- Job: brace the right side of a column's foot against tipping forward, in a benchtop optical instrument.
- Datum: the column's axis and the underside of the sole on which it stands. y runs to the rear, z up.
- Sole: 12 mm thick, from y = -133 to 72. It has M5 threads through it at y = -106 and 58, 47 mm right of the axis.
- Column: 80 × 80 mm, so its right face lies 40 mm from the axis. Upright T-slots at y = ±20 are 8 mm wide with 4.5 mm lips, and take M8 nuts.
- Load: about 13 N m forward at each column foot in use, and 26 N m the other way when the instrument is carried by its columns. A second brace on the left takes half.
- Indoors, dry, in plain view.
- 60 a year.

The load is small: half of 26 N m over screws 164 mm apart gives about 80 N at each. Stiffness and a neat joint decide the shape, so I mill it from 6061 aluminium and anodise it black.

The foot follows the sole for its full 205 mm. The top stands at z = 74 beside the column and slopes to 34 at the front, putting the long side where the column wants to tip.

Two M5 screws go straight down into the sole. Their heads need 10 mm counterbores, and a 14 mm thickness leaves 2 mm of wall on each side. The head seats lie 15 mm above the sole, so a 25 mm screw has 10 mm of thread in it.

Two M8 screws at z = 60 pull the plate against the column. Their heads sink into 8.5 mm deep counterbores, with 5.5 mm left beneath to clamp. Two shallow slots mark the outer face.

The part in build123d (millimetres):

```python
"""Right cheek."""

from typing import NamedTuple
from build123d import *

UP = (0, 0, 1)
SIDES = (-1, 1)
CAP = "ISO4762"
COUNTERSUNK = "ISO10642"
CLEARANCE = {1.6: 1.8, 2: 2.4, 2.5: 2.9, 3: 3.4, 4: 4.5, 5: 5.5, 6: 6.6, 8: 9}
COUNTERBORE = {2: 4.4, 2.5: 5, 3: 6.5, 4: 8, 5: 10, 6: 11, 8: 15}
WASHER = {4: (4.3, 9, 0.8), 5: (5.3, 10, 1), 6: (6.4, 12, 1.6)}  # bore, outside, thickness
GRID = 40
SLOT_LIP = 4.5


def frame(origin, z, x=None):
    """A place with its z along the given way."""
    return Location(Plane(origin=origin, x_dir=x, z_dir=z))


def each(frames, *places):
    """The same places in every one of the frames."""
    return [at * place for at in frames for place in places]


class Screws(NamedTuple):
    """A set of like screws. grip: from the head's seat to the start of the female thread; sunk: depth of the counterbore."""
    standard: str
    d: float
    length: float
    grip: float
    seats: list
    sunk: float = 0

    def on(self, *frames):
        """The set repeated in each of the frames."""
        return self._replace(seats=each(frames, *self.seats))

    def within(self, place):
        """The set as a piece that stands at place sees it."""
        return self.on(place.inverse())

    @property
    def size(self):
        return self.standard, self.d, self.length

    @property
    def washers(self):
        return each(self.seats, Pos(0, 0, -WASHER[self.d][2]))

    @property
    def nuts(self):
        return each(self.seats, Pos(0, 0, -self.grip))


COLUMN = 80
SOLE_T, SOLE_FRONT, SOLE_BACK, CHEEK_T, CHEEK_TOP = 12, -133, 72, 14, 74
SHOE_W = COLUMN + 2 * CHEEK_T
CHEEK = [(SOLE_FRONT, SOLE_T), (SOLE_FRONT, 34), (-COLUMN / 2, CHEEK_TOP), (COLUMN / 2, CHEEK_TOP), (SOLE_BACK, 48), (SOLE_BACK, SOLE_T)]
CHEEK_SLOTS, CHEEK_SLOT = [(-103, 21), (58, 21)], (12, 4, 1)  # in the outer face, as y and z; height, width, depth
CHEEK_SCREWS = Screws(CAP, 5, 25, 15, [Pos(side * (COLUMN + CHEEK_T) / 2, y, SOLE_T + 15) for side in SIDES for y in (-106, 58)], sunk=40)
SHOE_SCREWS = Screws(CAP, 8, 16, CHEEK_T - 8.5 + SLOT_LIP, [frame((side * (SHOE_W / 2 - 8.5), y * GRID / 2, 60), (side, 0, 0), UP) for side in SIDES for y in SIDES], sunk=8.5)


def outline(points):
    """A face through (x, y) or (x, y, corner radius)."""
    flat = [point[:2] for point in points]
    clockwise = sum((b[0] - a[0]) * (b[1] + a[1]) for a, b in zip(flat, flat[1:] + flat[:1])) > 0
    with BuildSketch(mode=Mode.PRIVATE) as face:
        Polygon(*(flat[::-1] if clockwise else flat), align=None)
        for x, y, radius in [point for point in points if len(point) == 3]:
            fillet(face.vertices().sort_by_distance((x, y, 0))[0], radius)
    return face.sketch


def prism(points, start, end, plane=Plane.XY, mode=Mode.ADD):
    """An outline on a plane, extruded from start to end along its normal."""
    extrude(plane.offset(start) * outline(points), amount=end - start, dir=plane.z_dir, mode=mode)


def rod(d, start, end, at=(Pos(),), mode=Mode.ADD):
    """A cylinder from start to end along the z of each place."""
    with Locations(*each(at, Pos(0, 0, (start + end) / 2))):
        Cylinder(d / 2, abs(end - start), mode=mode)


def bore(d, start, end, at=(Pos(),)):
    rod(d, start, end, at, Mode.SUBTRACT)


def clear(*sets):
    """Clearance holes, with counterbore or countersink, for sets of screws."""
    for screws in sets:
        bore(CLEARANCE[screws.d], 0, -screws.grip, screws.seats)
        if screws.sunk:
            bore(COUNTERBORE[screws.d], 0, screws.sunk, screws.seats)
        if screws.standard == COUNTERSUNK:
            with Locations(*screws.seats):
                Cone(screws.d / 2, 1.12 * screws.d, 0.62 * screws.d, align=(Align.CENTER, Align.CENTER, Align.MAX), mode=Mode.SUBTRACT)


with BuildPart() as cheek:
    prism(CHEEK, COLUMN / 2, SHOE_W / 2, Plane.YZ)
    with BuildSketch(Plane.YZ.offset(SHOE_W / 2)):
        with Locations(*CHEEK_SLOTS):
            SlotOverall(*CHEEK_SLOT[:2], rotation=90)
    extrude(amount=-CHEEK_SLOT[2], mode=Mode.SUBTRACT)
    clear(CHEEK_SCREWS, SHOE_SCREWS)

result = cheek.part
```
